- Holds the drive board beside the motor in a gripper, cools its motor bridge, and lifts out with it
- Datum: the drive plate's rear face and the gripper's axis
- Housing tracks, open to the rear: from 14.3 to 16.3 off the axis, floors 33.9 apart
- Motor: flat side at 14; housing wall at 26
- Drive plate: two M2.5 threads, 23 off the axis, at ±6.5; screwed from the rear, past the board
- Board: 29 x 67 x 1.2, back at 17.3 off the axis, lower edge 5 above the plate; M2 holes at ±11, at heights 8 and 60
- Sockets on the board's back start at height 65
- Bridge: a 12 x 12 patch at height 48, -4 to the side, with a silicone pad 1.5 thick to be squeezed by a fifth
- 1,000 a year

The tracks set the form: a flat web, 33.5 mm wide and 1.6 mm thick, that slides in with 0.2 mm of play on each side. Its back runs 0.5 mm from the motor. At 63 mm long it ends below the sockets.

It has to spread heat and hold threads, so it is milled from 6061 flat bar. A bent sheet would need separate spacers under the board. Here four posts are left standing at the corners, 1.2 mm above the web, each tapped M2. That height also squeezes the 1.5 mm pad by a fifth.

At the lower end a foot, 18 mm wide and 4 mm high, reaches out 11 mm, to 0.5 mm from the housing wall. Its two screws stand 4.5 mm in front of the board's face, so a long key reaches them from the rear. The leading end is chamfered by 0.4 mm to find the tracks.

The model, in CadQuery:

```python
"""Board carrier. x runs across, y up from the drive plate's rear face, z toward the board from the web's back, which stands 14.5 off the gripper's axis. The web's edges run in the body's tracks."""

import cadquery as cq

CLEARANCE = {2: 2.2, 2.5: 2.9, 3: 3.4}
MOUTH = 0.25  # chamfer of tapped and reamed holes
BLOCK_H = 15
FINGER_REACH = 42
PLATE_H = 6
BOARD = (29, 67, 1.2)  # its plugs stand above the body's rim
BOARD_HOLES_X = 11
BOARD_HOLES_Y = (-30.5, 21.5)
BOARD_LIFT = 5  # of its lower edge above the drive plate
CARRIER_W = 33.5
CARRIER_L = 63
CARRIER_WEB, CARRIER_POST, CARRIER_POST_W, CARRIER_R, CARRIER_LEAD = 1.6, 2.8, 5, 2.5, 0.4
CARRIER_FOOT, CARRIER_FOOT_W, CARRIER_FOOT_H = 11, 18, 4
CARRIER_SCREW_OUT, CARRIER_SCREW_PITCH = 8.5, 13  # two screws, driven from the rear past the board
BLOCK_Z = FINGER_REACH
PLATE_Z = BLOCK_Z + BLOCK_H
GEARBOX_Z = PLATE_Z + PLATE_H
BOARD_Z = GEARBOX_Z + BOARD_LIFT + BOARD[1] / 2
CARRIER_Z = GEARBOX_Z
FOOT_SCREWS = [(s * CARRIER_SCREW_PITCH / 2, CARRIER_SCREW_OUT) for s in (-1, 1)]
BOARD_SCREWS = [(s * BOARD_HOLES_X, y) for y in BOARD_HOLES_Y for s in (-1, 1)]
CARRIER_POSTS = [(x, y + BOARD_Z - CARRIER_Z) for x, y in BOARD_SCREWS]
POST_X, POST_YS = BOARD_HOLES_X - CARRIER_POST_W / 2, (CARRIER_POSTS[0][1] + CARRIER_POST_W / 2, CARRIER_POSTS[2][1] - CARRIER_POST_W / 2)
RELIEF_HALF = [(POST_X, CARRIER_FOOT_H), (POST_X, POST_YS[0]), (CARRIER_W / 2 + 5, POST_YS[0]),
               (CARRIER_W / 2 + 5, POST_YS[1]), (POST_X, POST_YS[1]), (POST_X, CARRIER_L + 5)]
CARRIER_RELIEF = RELIEF_HALF + [(-x, y) for x, y in reversed(RELIEF_HALF)]

on_sole = (True, False, False)

relief = (
    cq.Workplane("XY", origin=(0, 0, CARRIER_WEB))
    .polyline(CARRIER_RELIEF)
    .close()
    .extrude(CARRIER_POST - CARRIER_WEB)
    .edges("|Z")
    .edges(cq.selectors.BoxSelector((-POST_X - 1, 0, 0), (POST_X + 1, CARRIER_L, CARRIER_FOOT)))
    .fillet(CARRIER_R)
)

carrier = (
    cq.Workplane("XY")
    .box(CARRIER_W, CARRIER_L, CARRIER_WEB, centered=on_sole)
    .union(cq.Workplane("XY").box(BOARD[0], CARRIER_L, CARRIER_POST, centered=on_sole))
    .union(cq.Workplane("XY").box(CARRIER_FOOT_W, CARRIER_FOOT_H, CARRIER_FOOT, centered=on_sole))
    .cut(relief)  # leaves a post at each corner
    .faces("<Y")
    .edges()
    .chamfer(CARRIER_LEAD)
)

# M2 threads for the board
carrier = (
    carrier.copyWorkplane(cq.Workplane("XY", origin=(0, 0, CARRIER_POST)))
    .pushPoints(CARRIER_POSTS)
    .cskHole(2, 2 + 2 * MOUTH, 90)
)
carrier = (
    carrier.copyWorkplane(cq.Workplane("XZ"))
    .pushPoints(FOOT_SCREWS)
    .hole(CLEARANCE[2.5], CARRIER_FOOT_H)
)

result = carrier
```
